The moving half of a small screw jaw presses a specimen on a flat deck with 150 N and draws back when the screw is reversed. Heights are from the deck. The screw's axis is at 20; its plain end is 7.8 mm across and 13 long, with a groove down to 5.5 mm between 2.3 and 7.7 mm from the tip. It turns in the part and must both push and pull it. Two guide pins, 7.94 mm across, lie at the same height, 30 mm either side, fixed in this part and sliding in a block behind. A rubber pad, 89 x 38.7 x 3 mm, is glued to the front. Thin specimens touch only the lowest 12.6 mm. Each machine has two jaws: 120 parts a year.

The plate slides just above the deck and must not tip when a thin specimen pushes below the screw: 150 x 13.7 mm = 2.1 N m, which the two pins take.

It is milled from 6061, 90 x 15 x 39.5 mm, to back the whole pad, and rides 0.5 mm above the deck.

- The screw's end enters a blind 8 mm hole, 12.5 deep. The 2.5 mm floor takes the push: 150 N over 63 mm² in shear is 2.4 MPa.
- An M5 thread from the top edge meets that hole at mid-thickness, where the groove lies. A set screw there catches the groove and pulls the plate back, while the screw turns freely: the set screw stops 0.1 mm short of the groove's floor, and thread locker holds it there.
- The pins go into 8 mm through holes, each held by its own M5 set screw from the top. All three are reached from one side.

Chamfered top edges and anodising suit a part that is handled daily.

The model, in CadQuery:

```python
"""Jaw plate. JAW_H and JAW_AXIS are heights from the deck; z = 0 is the plate's underside, JAW_LIFT above it. The screw enters from -y."""

import cadquery as cq

EDGE = 0.8  # chamfer of the anodised plates
JAW_W = 90
JAW_T = 15
JAW_H = 40
JAW_AXIS = 20
JAW_LIFT = 0.5
PIN_D = 8
PINS = (-30, 30)
JAW_SOCKET = 12.5


def chamfered_plate(width, length, height):
    """A plate with its top edges and corners chamfered."""
    return (
        cq.Workplane("XY")
        .box(width, length, height, centered=(True, True, False))
        .edges("|Z")
        .chamfer(EDGE)
        .faces(">Z")
        .edges()
        .chamfer(EDGE)
    )


height, axis = JAW_H - JAW_LIFT, JAW_AXIS - JAW_LIFT
front = cq.Workplane("XZ", origin=(0, -JAW_T / 2, axis))
top = cq.Workplane("XY", origin=(0, 0, height))

result = (
    chamfered_plate(JAW_W, JAW_T, height)
    .copyWorkplane(front)
    .pushPoints([(0, 0)])
    .hole(PIN_D, JAW_SOCKET)
    .copyWorkplane(front)
    .pushPoints([(x, 0) for x in PINS])
    .hole(PIN_D, JAW_T)
    .copyWorkplane(top)
    .pushPoints([(x, 0) for x in (0, *PINS)])
    .hole(5, height - axis)
)
```
